Where a robot's tool flange leaves the wrist, this ring keeps a felt wiper in place and frames the gap. The datum is the front face of the printed nose. A seat 84.6 mm across goes 7.7 mm into it. At the bottom lies a felt ring, 84 mm outside, 75.5 mm inside and 2 mm thick, which should be squeezed by about 0.3 mm. The tool flange, 80 mm across, turns inside at up to 900°/s. Its back lies 6 mm behind the datum and runs on the felt, and its front stands 5 mm proud of the datum; tools bolt flat against it, so nothing may reach that far. Coolant splash reaches the ring. It carries no load, and 150 are needed each year.

The ring has to be thin, round and clean-looking, which suits turning from 6061 tube, with anodising against coolant.

Its bore is 81.5 mm, so the flange turns with 0.75 mm of air all round. The sleeve that enters the seat is 84 mm outside, which leaves a 1.25 mm wall and a 0.3 mm glue gap in the printed seat. The gap lets the ring be centred on the flange while the glue sets, so the seat's printing error sideways doesn't matter.

The sleeve is 6 mm long. In a 7.7 mm seat that leaves 1.7 mm for the 2 mm felt, the squeeze wanted. A seat printed 0.3 mm too deep would lose all of it, so gauge the depth before the felt goes in, and shim a deep one. A lip 86 mm across rests on the nose's face, sets the sleeve's depth and hides the glue line. The lip is 3 mm high, so it ends 2 mm behind the tool face.

The chamfer under the lip's rim is only 0.1 mm, which gives a flat 0.6 mm wide outside the seat. Centring can shift the ring by 0.3 mm, so at least 0.3 mm still rests on the nose all round. A 0.5 mm chamfer would leave a flat only 0.2 mm wide, which that shift could carry 0.1 mm past the seat's edge.

The part in FreeCAD (millimetres):

```python
"""Flange ring. z = 0 is the wrist centre and +z looks toward the tool; the nose's front face, the datum, lies at z = 75."""

import FreeCAD as App
import Part
from FreeCAD import Vector

FLANGE_OUT = 80  # wrist centre to the tool face
LEAD_IN = 0.1  # under the lip's rim: small, so that the lip's flat still rests on the nose when the ring is centred


def stepped(z, *steps):
    """A turned contour (diameter, z) that starts at z and runs through steps (diameter, the z where it ends)."""
    points = []
    for d, end in steps:
        points += [(d, z), (d, end)]
        z = end
    return points


NOSE_BLOCK = (78, 76, 57, 75)
TOOL_RIM = 80
BEZEL_SEAT = 84.6
BEZEL_CONTOURS = (stepped(NOSE_BLOCK[3] - 6, (BEZEL_SEAT - 0.6, NOSE_BLOCK[3]), (86, FLANGE_OUT - 2)), stepped(NOSE_BLOCK[3] - 6, (TOOL_RIM + 1.5, FLANGE_OUT - 2)))


def spun(points):
    """A solid of revolution about z from points (diameter, z)."""
    corners = [Vector(d / 2, 0, z) for d, z in points]
    profile = Part.Face(Part.makePolygon(corners + corners[:1]))
    return profile.revolve(Vector(0, 0, 0), Vector(0, 0, 1), 360)


def broken(contour, side):
    """A contour with a lead-in on each square outer corner. side: 1 for an outside, -1 for a bore."""
    points = []
    for k, (d, z) in enumerate(contour):
        before = contour[k - 1] if k else (d - 4 * side, z)
        after = contour[k + 1] if k + 1 < len(contour) else (d - 4 * side, z)
        face, wall, along = (before, after, 1) if before[1] == z else (after, before, -1)
        step, size = (d - face[0]) * side / 2, LEAD_IN if 0 < k < len(contour) - 1 else 0.4
        buried = side < 0 and abs(z - contour[min(along, 0)][1]) > 4 * d
        if not d or face[1] != z or wall[0] != d or step <= 0 or buried:
            points.append((d, z))
        elif step < 0.95:
            points.append((d, z + step * along))
        else:
            points += [(d - 2 * size * side, z), (d, z + size * along)][::along]
    return points


def turned(outside, inside):
    """A turned blank between two contours."""
    bore = broken(inside, -1)
    return spun(broken(outside, 1) + bore[::-1])


result = turned(*BEZEL_CONTOURS)
Part.show(result)
```
